Two upright lead-acid batteries, 6 kg each and 167 mm high, stand on the flat floor of a mobile robot. We need a small stop that keeps a battery from sliding; three stand round each battery, so 30 a year. Take the battery's side face and the floor's upper face as datum. The floor is 4 mm aluminium and may be drilled and threaded. It is free for 23 mm out from the battery. The robot brakes at up to 1.25 m/s² and drives on 5° ramps, so one stop may take the whole push of 6 × (1.25 + 0.86) = 13 N. For service the battery is drawn out over the side where no stop stands, and its plastic case must not be cut. Dry, indoors.

A push of 13 N needs little more than an angle. I cut it from 2 mm S235, 30 mm wide, and bend it once with a 2 mm inner radius; it is zinc-plated.

The upright leg stands 34 mm high with its smooth outer face against the battery, so no edge digs into the case. If all 13 N act near its top, 32 mm up, the root sees 13 × 32 / (30 × 2² / 6) = 21 MPa, far below the steel's yield.

The foot points away from the battery and is 20 mm long over the bend, inside the 23 mm of free floor. One 4.5 mm hole takes an M4 screw into the floor. It lies 13 mm from the battery's face, so a button head clears the bend and a key goes straight down beside the battery. With one screw the cleat can be turned flush to the battery before it is tightened.

CAD program (FreeCAD, mm):

```python
"""Battery cleat; x runs from the foot's free end toward the battery, whose side face is at x = 20, and z = 0 is the floor's upper face."""

import math
import FreeCAD as App
import Part
from FreeCAD import Vector

M4_CLEAR = 4.5
STRAP_T = 2
CLEAT_W = 30
CLEAT_RUNS = (16, 30)


def strip(t, runs, r, width):
    """A bent strip from the origin along x: two straight runs with a square upward bend of inner radius r between them, centred on y = 0."""
    foot, upright = runs
    outer = r + t
    x_end, z_end = foot + outer, outer + upright
    c = math.cos(math.radians(45))

    def point(x, z):
        return Vector(x, -width / 2, z)

    def line(a, b):
        return Part.LineSegment(a, b).toShape()

    def bend(radius):
        return Part.Arc(point(foot, outer - radius),
                        point(foot + radius * c, outer - radius * c),
                        point(foot + radius, outer)).toShape()

    section = Part.Face(Part.Wire([
        line(point(0, 0), point(foot, 0)),
        bend(outer),
        line(point(x_end, outer), point(x_end, z_end)),
        line(point(x_end, z_end), point(x_end - t, z_end)),
        line(point(x_end - t, z_end), point(x_end - t, outer)),
        bend(r),
        line(point(foot, t), point(0, t)),
        line(point(0, t), point(0, 0)),
    ]))
    return section.extrude(Vector(0, width, 0))


CLEAT_HOLES = [(CLEAT_RUNS[0] / 2 - 1, 0, M4_CLEAR)]

part = strip(STRAP_T, CLEAT_RUNS, STRAP_T, CLEAT_W)
for x, y, d in CLEAT_HOLES:
    part = part.cut(Part.makeCylinder(d / 2, STRAP_T + 2, Vector(x, y, -1)))

result = part
Part.show(result)
```
